- Holds a track's gearmotor on a crawler mower. Datum: the sprocket's axis; x forward, z up.
- Gearbox: flange 160 mm across and 12 mm thick, spigot 80 mm and 6 mm long, four M8 × 20 screws on a 140 mm circle at 45°.
- Pedestal: the plate lies against its flat side, from x 152 to 232 and z −35 to 55. Two M12 bolts cross it at x 192, z −2 and 38.
- The shaft's far end runs in a bearing on a second plate, beyond the sprocket; both bores must line up.
- The track wraps round the axis with its inner face at 87.5 mm radius. Its guide horns reach in to 63.5 mm, and pass 5 mm outboard of the plate. From the sprocket its upper run goes forward level, its lower run 35° downward.
- Load: 180 N·m from the motor and half of a 3.9 kN track pull.
- Mud and water; 600 a year.

A flat arm from pedestal to axis does the job, so I laser-cut it from 10 mm S235. Strength does not set the thickness. The track pulls forward and at most 35° downward, which gives it a lever of up to 102 mm about the neck. There, 75 mm deep, the load is 180 + 1.95 × 102 = 379 N·m on 9,375 mm³, only 40 MPa, and the pull itself adds 3 MPa. The screws set it: they reach 8 mm past the flange, and 10 mm of plate gives them full thread without a nut.

Round the axis the plate has a radius of 81 mm. That backs the whole flange and stays 6.5 mm inside the track. Toward the pedestal it narrows, and its lower edge ends 15 mm above the pedestal's foot, which leaves room for the weld.

Welding pulls the plate, so the 80 mm bore and the M8 threads are finished afterwards, in line with the bearing plate. Those faces stay free of paint.

The model, in CadQuery:

```python
"""Motor plate."""

import math
import cadquery as cq

HEAVY = 10
CLEAR = {3: 3.4, 4: 4.5, 5: 5.5, 6: 6.6, 8: 9, 10: 11, 12: 13.5, 16: 17.5}  # ISO 273 holes
SPROCKET = (-557, 228)
BEAM_TOP = 183
PEDESTAL, PEDESTAL_X, PEDESTAL_Z = (80, 60, 4, 90), -365, BEAM_TOP + HEAVY  # length, width, wall, height; it stands on its foot
TIE_BOLTS = [(PEDESTAL_X, z) for z in (226, 266)]
GEAR_SPIGOT = 80
GEAR_PCD = 140
GEAR_FLANGE = (160, 12)


def ring_of(pcd, start=45):
    """Four points on a bolt circle."""
    return [(pcd / 2 * math.cos(math.radians(start + 90 * k)), pcd / 2 * math.sin(math.radians(start + 90 * k))) for k in range(4)]


radius = GEAR_FLANGE[0] / 2 + 1
bore = GEAR_SPIGOT
pcd = GEAR_PCD
thread = 8

front = PEDESTAL_X + PEDESTAL[0] / 2 - SPROCKET[0]
top = PEDESTAL_Z + PEDESTAL[3] - SPROCKET[1]

flange = cq.Workplane("XZ", origin=(0, HEAVY / 2, 0)).circle(radius).extrude(HEAVY)

plate = (
    cq.Workplane("XZ", origin=(0, HEAVY / 2, 0))
    .polyline([(0, -radius), (78, -radius + 8), (136, -20), (front, -20), (front, top), (110, top), (0, radius)])
    .close()
    .extrude(HEAVY)
    .edges("|Y and >X")
    .fillet(4)
    .edges("|Y")
    .edges(cq.selectors.BoxSelector((77, -HEAVY, -radius), (137, HEAVY, -19)))
    .fillet(20)
    .union(flange)
)

plate = (
    plate.copyWorkplane(cq.Workplane("XZ", origin=(0, -HEAVY / 2, 0)))
    .pushPoints([(0, 0)])
    .hole(bore)
    .pushPoints(ring_of(pcd))
    .hole(thread)
    .pushPoints([(x - SPROCKET[0], z - SPROCKET[1]) for x, z in TIE_BOLTS])
    .hole(CLEAR[12])
)

result = plate
```
